This frame holds a touch display on top of a delivery robot, tilted 18°, and keeps spilled drinks out of the housing below. From the middle of the glass's face, the glass is 247 × 173 × 2 mm with R16.5 corners, and the display's body behind it 228 × 150 mm with square corners; the housing's flat seat lies 10 mm below that face, measures 260.5 × 186.5 mm with R23 corners, and carries a 2 mm foam gasket that fills the band between 229 × 154 and 252 × 170 mm. Midway along its lower edge, 87.5 mm from the middle, the seat has a pocket 4 mm across and 1.2 mm deep that clears the mark of the frame's gate; as far from the middle toward the upper edge stands a pip 3 mm across and 2.1 mm high. Self-tapping screws, 2.9 × 9.5 mm, come up through the seat, which is 3.5 mm thick, at the corners of a 242 × 100 mm rectangle, where the gasket has 5.8 mm holes; fingers press the glass all day, and 1,500 frames are made a year.

The frame is moulded in ABS and painted silver. Its face is 254 × 180 mm, and the sides flare 18° to meet the housing's edge flush and to leave the mould.

The glass lies in a recess 2 mm deep with 1 mm of play all round, inside a 2.5 mm lip. A shelf 2.2 mm thick and about 10 mm wide carries it, and takes the glue and the fingers' pressure. The display's body drops through an opening with 1 mm to spare on each side. The opening's corners are rounded to only 1 mm, which leaves 1 mm there too. The body's are square, so 3 mm radii would leave them 0.17 mm; a little too much shrinkage and they'd jam.

Sealing is separate from clamping. The outer wall stands on the seat, while a 1.5 mm rib behind it stops 1.4 mm short and squeezes the foam by 30%. Four bosses pass through the gasket's holes and take self-tapping screws from below, so none show. The screw holes lie outside the rib, though, where the foam isn't pressed: a drink that creeps under the outer wall could follow a bare screw into the housing. So each screw has a rubber-faced washer under its head, 1 mm thick, which still leaves 5 mm of screw in the boss. A small rib inside the lower long wall takes the gate, out of sight.

The part in FreeCAD (millimetres):

```python
"""Screen rim. Frames the glass; the screen's face is z = 0."""

import FreeCAD as App
import Part
from FreeCAD import Vector
from math import pi, radians, tan

WALL, DRAFT = 3, 0.6  # mouldings
INSIDE_R = WALL / 2
ROOT_R = 0.7
SCREEN = (254, 180)
SCREEN_R = 20
RIM_H = 10
RIM_FLARE = 18
RIM_LIP = 2.5
GLASS_T = 2
LCD = (228, 150)
RIM_HOLES = (242, 100)
GASKET_FITTED = 1.4
RIM_GASKET_HOLE = 5.8
RIM_RIB = (234, 164, 8)
RIM_RIB_T = 1.5
GATE_Y = 87.5
GATE_RIB = (2.2, 3.5)
SIDES = (-1, 1)


def rounded(w, l, r, z):
    """Wire of a rounded rectangle, centred on the z axis."""
    arcs = []
    for i, (sx, sy) in enumerate([(1, 1), (-1, 1), (-1, -1), (1, -1)]):
        circle = Part.Circle(Vector(sx * (w / 2 - r), sy * (l / 2 - r), z), Vector(0, 0, 1), r)
        arcs.append(Part.ArcOfCircle(circle, i * pi / 2, (i + 1) * pi / 2))
    edges = []
    for i, arc in enumerate(arcs):
        edges.append(arc.toShape())
        edges.append(Part.LineSegment(arc.EndPoint, arcs[(i + 1) % 4].StartPoint).toShape())
    return Part.Wire(edges)


def tapered(w, l, r, z, height, taper):
    """Rounded block that narrows upwards by the taper."""
    d = height * tan(radians(taper))
    return Part.makeLoft([rounded(w, l, r, z), rounded(w - 2 * d, l - 2 * d, r - d, z + height)], True, True)


def pocket(w, l, r, z, depth):
    return Part.Face(rounded(w, l, r, z)).extrude(Vector(0, 0, -depth))


def cone(z, points, d, length, taper=1.0):
    """Drafted bosses or cored holes, d across at z."""
    return [Part.makeCone(d / 2, d / 2 - length * tan(radians(taper)), length, Vector(x, y, z)) for x, y in points]


def grid(w, l, x=0.0, y=0.0):
    return [(x + sx * w / 2, y + sy * l / 2) for sx in SIDES for sy in SIDES]


def rectangle(x0, x1, y0, y1, z):
    return Part.makePolygon([Vector(x0, y0, z), Vector(x1, y0, z), Vector(x1, y1, z), Vector(x0, y1, z), Vector(x0, y0, z)])


RIM_OUT = RIM_H * tan(radians(RIM_FLARE))
GLASS = (SCREEN[0] - 2 * RIM_LIP, SCREEN[1] - 2 * RIM_LIP, SCREEN_R - RIM_LIP)
ROOM_TOP = -GLASS_T - 2.2


def rim_room():
    room = tapered(SCREEN[0] + 2 * RIM_OUT - 5, SCREEN[1] + 2 * RIM_OUT - 5, SCREEN_R + RIM_OUT - 2.5,
                   -RIM_H, RIM_H + ROOM_TOP, RIM_FLARE)
    return room.makeFillet(INSIDE_R, [e for e in room.Edges if abs(e.CenterOfMass.z - ROOM_TOP) < 0.01])


rim = tapered(SCREEN[0] + 2 * RIM_OUT, SCREEN[1] + 2 * RIM_OUT, SCREEN_R + RIM_OUT, -RIM_H, RIM_H, RIM_FLARE)
rim = rim.cut(rim_room())
rim = rim.cut(pocket(*GLASS, 0, GLASS_T))
rim = rim.makeFillet(ROOT_R, [e for e in rim.Edges if abs(e.CenterOfMass.z + GLASS_T) < 0.1])

# a rib presses the gasket on the housing
rib_z = GASKET_FITTED - RIM_H
rib_h = RIM_H - GASKET_FITTED - GLASS_T - 1
rib = tapered(*RIM_RIB, rib_z, rib_h, -1)
rib = rib.cut(tapered(RIM_RIB[0] - 2 * RIM_RIB_T, RIM_RIB[1] - 2 * RIM_RIB_T, RIM_RIB[2] - RIM_RIB_T, rib_z, rib_h, 1))
rim = rim.fuse(rib).removeSplitter()
# both sides of the rib's root
root = [
    e for e in rim.Edges
    if all(
        abs(v.Z - ROOM_TOP) < 0.01 and abs(v.X) < RIM_RIB[0] / 2 + 1 and abs(v.Y) < RIM_RIB[1] / 2 + 1
        for v in e.Vertexes
    )
]
rim = rim.makeFillet(ROOT_R, root)

rim = rim.cut(pocket(LCD[0] + 2, LCD[1] + 2, 1, -GLASS_T, 3))  # the display's body has square corners
rim = rim.fuse(cone(-RIM_H, grid(*RIM_HOLES), RIM_GASKET_HOLE, RIM_H - GLASS_T - 1, -1)).removeSplitter()
rim = rim.cut(cone(-RIM_H, grid(*RIM_HOLES), 2.35, 6.6, 0.5))  # for screws with rubber-faced washers

# the gate's rib
x = GATE_RIB[0] / 2
y1 = GATE_RIB[1] / 2 - GATE_Y
y0 = y1 - 2 * GATE_RIB[1]
d = RIM_H * tan(radians(DRAFT))
gate = Part.makeLoft([rectangle(-x, x, y0, y1, -RIM_H), rectangle(-x - d, x + d, y0 - d, y1 + d, 0)], True, True)
rim = rim.fuse(gate.common(rim_room())).removeSplitter()

result = rim
Part.show(result)
```
